Design the false camera lens for the nose of a small toy drone; nothing optical goes inside.

- Datum: the lens axis, with Y measured forwards from the craft's centre.
- It fits a body wall lying between Y 9.43 and 10.42. The wall has a slot 4.35 mm wide, round at the bottom and open upwards.
- The upper body half closes the slot 3.9 mm above the axis.
- A circuit board's front edge is at Y 9.2, from 3.1 to 3.9 mm above the axis.
- A battery lies 1.8 mm below the axis, behind Y 8.2.
- Soft foam behind has its free front face at Y 8.4.
- It must be held without fasteners or glue, and must not turn or rattle.
- It sees knocks from 1 m drops of a 17 g craft.
- 200,000 a year.

The slot can do the fastening if the part straddles the wall. A 4.2 mm neck, 1.4 mm long, drops in with 0.15 mm of play across. A 6 mm head stays outside and a 1.6 mm flange inside. The flange's back is at Y 7.6, so the foam is squeezed by 0.8 mm and pushes the lens forwards. The flange moves 0.23 mm before it meets the wall, which leaves 0.57 mm of squeeze. A 1.1 mm flange would leave only 0.07 mm, less than the 0.1 mm by which mouldings stray, and the lens could rattle along its axis.

A key above the neck fills the slot to 0.075 mm below the upper body half, which traps it and stops it turning. Behind Y 9.5 the key is cut down to the flange's radius, clear of the board. The flange is flat 1.65 mm below the axis, 0.15 mm above the battery.

It is injection moulded in ABS, parted through the axis. A slide from behind forms a 1.5 mm bore, which thins the core and leaves the domed front closed. Four notches in the rim suggest a focusing ring.

The part in FreeCAD (millimetres):

```python
"""Nose barrel. A dummy lens about its own axis: its neck drops into the hull's slot and its key fills the slot up to the seam."""

import math

import FreeCAD as App
import Part
from FreeCAD import Vector

PLAY = 0.15  # between mouldings, which stray by 0.1
DRAFT = 1
HULL_WAIST = 10.5
BOARD_WAIST = 9.2
BARREL_D, BARREL_BACK, BARREL_RIM, BARREL_TIP = 6, 10.6, 12.5, 13.2
BARREL_Z, NECK_D, BARREL_BORE, FLANGE_Y = -3.9, 4.2, 1.5, 9.2
FLANGE_T, FLANGE_FLAT = 1.6, 1.65  # the flange is thick enough to keep the foam squeezed, and flat below, clear of the cell
KEY_Y = BOARD_WAIST + 2 * PLAY  # back of the key
ORIGIN, AXIS_Y = Vector(0, 0, 0), Vector(0, 1, 0)


def barrel_bore(back=FLANGE_Y - FLANGE_T):
    points = [(0, back), (BARREL_BORE / 2, back), (BARREL_BORE / 2, FLANGE_Y - FLANGE_T + 0.1),
              (BARREL_BORE / 2 - 0.06, BARREL_RIM - 0.4), (0, BARREL_RIM - 0.4), (0, back)]
    profile = Part.makePolygon([Vector(x, y, 0) for x, y in points])
    return Part.Face(profile).revolve(ORIGIN, AXIS_Y, 360)


def key_section(z, inset):
    x = NECK_D / 2 - inset
    front = HULL_WAIST + PLAY - inset
    rear = HULL_WAIST + PLAY - (HULL_WAIST - back) + inset
    return Part.makePolygon([Vector(-x, rear, z), Vector(x, rear, z), Vector(x, front, z), Vector(-x, front, z), Vector(-x, rear, z)])


radius, back = BARREL_D / 2, FLANGE_Y - FLANGE_T
points = [(0, BARREL_TIP), (0, back), (radius, back), (radius, FLANGE_Y), (NECK_D / 2, FLANGE_Y), (NECK_D / 2, BARREL_BACK), (radius, BARREL_BACK),
          (radius, BARREL_RIM - 0.3), (radius - 0.3, BARREL_RIM), (radius - 0.7, BARREL_RIM)]
points = [Vector(x, y, 0) for x, y in points]
edges = [Part.LineSegment(a, b).toShape() for a, b in zip(points, points[1:])]

# the domed front is square to the axis at its tip
dome_x, dome_h = radius - 0.7, BARREL_TIP - BARREL_RIM
dome_r = (dome_x ** 2 + dome_h ** 2) / (2 * dome_h)
half = math.asin(dome_x / dome_r) / 2
middle = Vector(dome_r * math.sin(half), BARREL_TIP - dome_r * (1 - math.cos(half)), 0)
edges.append(Part.Arc(points[-1], middle, points[0]).toShape())
barrel = Part.Face(Part.Wire(edges)).revolve(ORIGIN, AXIS_Y, 360)

# the key runs back into the flange and leaves no slit
key_h = -BARREL_Z - 0.3 - PLAY / 2
key_inset = key_h * math.tan(math.radians(DRAFT * 0.6))
key = Part.makeLoft([key_section(0.3, 0), key_section(0.3 + key_h, key_inset)], True, True)
barrel = barrel.fuse(key).removeSplitter()

# above the flange it steps clear of the board's edge
step = Part.makeCylinder(BARREL_D, KEY_Y - back, Vector(0, back, 0), AXIS_Y)
step = step.cut(Part.makeCylinder(radius, KEY_Y - back, Vector(0, back, 0), AXIS_Y))
barrel = barrel.cut(step)

# grip notches of a focusing ring
notches = [Part.makeBox(0.9, 2.8, 2.2, Vector(x - 0.45, BARREL_RIM - 1.4, z - 1.1)) for x in (-1.8, 1.8) for z in (-radius, radius)]
barrel = barrel.cut(notches)

flat = Part.makeBox(BARREL_D, 2 * FLANGE_T, radius, Vector(-radius, back - FLANGE_T, -FLANGE_FLAT - radius))
barrel = barrel.cut(flat)
barrel = barrel.cut(barrel_bore())

result = barrel.removeSplitter()
Part.show(result)
```
